Inside a quadcopter's plastic motor block, the motor's screws need something firm under their heads. Design that piece.

Datum: the motor axis, x along the arm. Above lies the underside of the plastic seat; 2.0 mm below it stands the shoulder of the leg's socket, whose neck of 8.4 mm diameter rises 1.8 mm further on the axis. The pocket's flat roof is 30 mm wide across the arm. Screw bosses, up to 6.4 mm in diameter and joined to the side walls, pass through at (0, ±13).

The motor has four screws on the diagonals, M3 or M4, on any circle from 19 to 30 mm. Each is tightened to about 600 N, and the motor lifts with 49 N. The piece must not be possible to fit wrongly. Make it light; 8,000 a year.

Screw heads over adjustable slots have little to stand on: a 5.5 mm M3 head across a 4.2 mm slot bears on about 3.2 mm², or some 190 MPa at 600 N. That would crush plastic, so the piece is carbon-epoxy sheet. A 2 mm thickness fills the gap between seat and shoulder, and the sheet spreads the force over the seat.

It is a 29.6 mm square, routed in one set-up. Four diagonal slots run from the 19 mm to the 30 mm circle. Corners rounded at 4.2 mm leave 2.1 mm of laminate beyond the slots' ends. An 8.5 mm hole takes the neck with 0.05 mm of play all round, so the plate also steadies the leg's socket.

Only two notches are needed for the bosses. I cut four, each 6.8 mm wide, so that the plate fits in any quarter turn and either way up.

The part in build123d (millimetres):

```python
"""Motor plate. Alike on all sides and faces; two of its notches lie round the bosses in the motor mount."""

from build123d import *

SHEET = 2
M4_SLOT = 4.2
MOTOR_CIRCLES = (19, 30)  # standard motor bolt circles from 19 to 30 mm, M3 or M4
BASE_SCREW_Y = 13
MOTOR_PLATE, MOTOR_PLATE_R, MOTOR_PLATE_HOLE, MOTOR_PLATE_NOTCH = 29.6, 4.2, 8.5, 6.8


def motor_slots(circles, width):
    """Four diagonal slots, from one bolt circle to another."""
    with BuildSketch(mode=Mode.PRIVATE) as slots:
        with PolarLocations(sum(circles) / 4, 4, 45):
            SlotCenterToCenter((circles[1] - circles[0]) / 2, width)
    return slots.sketch


with BuildPart() as plate:
    with BuildSketch():
        RectangleRounded(MOTOR_PLATE, MOTOR_PLATE, MOTOR_PLATE_R)
        with PolarLocations(BASE_SCREW_Y + MOTOR_PLATE_NOTCH / 2, 4):
            SlotCenterToCenter(MOTOR_PLATE_NOTCH, MOTOR_PLATE_NOTCH, mode=Mode.SUBTRACT)
        Circle(MOTOR_PLATE_HOLE / 2, mode=Mode.SUBTRACT)
        add(motor_slots(MOTOR_CIRCLES, M4_SLOT), mode=Mode.SUBTRACT)
    extrude(amount=SHEET)

result = plate.part
```
